In a belt axis, a toothed idler turns on two ball bearings of 10 x 22 x 6, and something must hold their inner rings apart. The outer rings are pressed into the idler against a web 10.5 mm long with a 19 mm bore. The inner rings sit on a fixed 10 mm axle, and their side faces reach out to 13.8 mm diameter. An M6 screw clamps the whole inner stack endwise with up to 6 kN. The idler turns at 300 rpm, indoors. The yearly need is 120.

The length has to equal the web's 10.5 mm. A shorter spacer would let the screw pull the inner rings together and load the balls; a longer one would force them apart.

The outside is 13 mm, which stays inside the 13.8 mm ring face and 3 mm clear of the turning web. The 10.2 mm bore slips over the axle without locating on it, as the bearings do that.

This leaves a ring of 51 mm², and 6 kN over it is 118 MPa, under half the yield of 6061-T6. The spacer is turned from bar, with both end faces square to the bore, because a tilted face would tilt a bearing.

CAD program (CadQuery, mm):

```python
"""Idler spacer."""

import cadquery as cq

BELT_Z = 24
PULLEY_L = 25
PULLEY_Z = BELT_Z - PULLEY_L / 2
IDLER_BEARING_W = 6
IDLER_BEARINGS_Z = (PULLEY_Z, 28)
IDLER_SPACER = (13, 10.2, IDLER_BEARINGS_Z[1] - IDLER_BEARINGS_Z[0] - IDLER_BEARING_W)


def sleeve(outside, inside, length):
    return cq.Workplane("XY").circle(outside / 2).circle(inside / 2).extrude(length)


result = sleeve(*IDLER_SPACER)
```
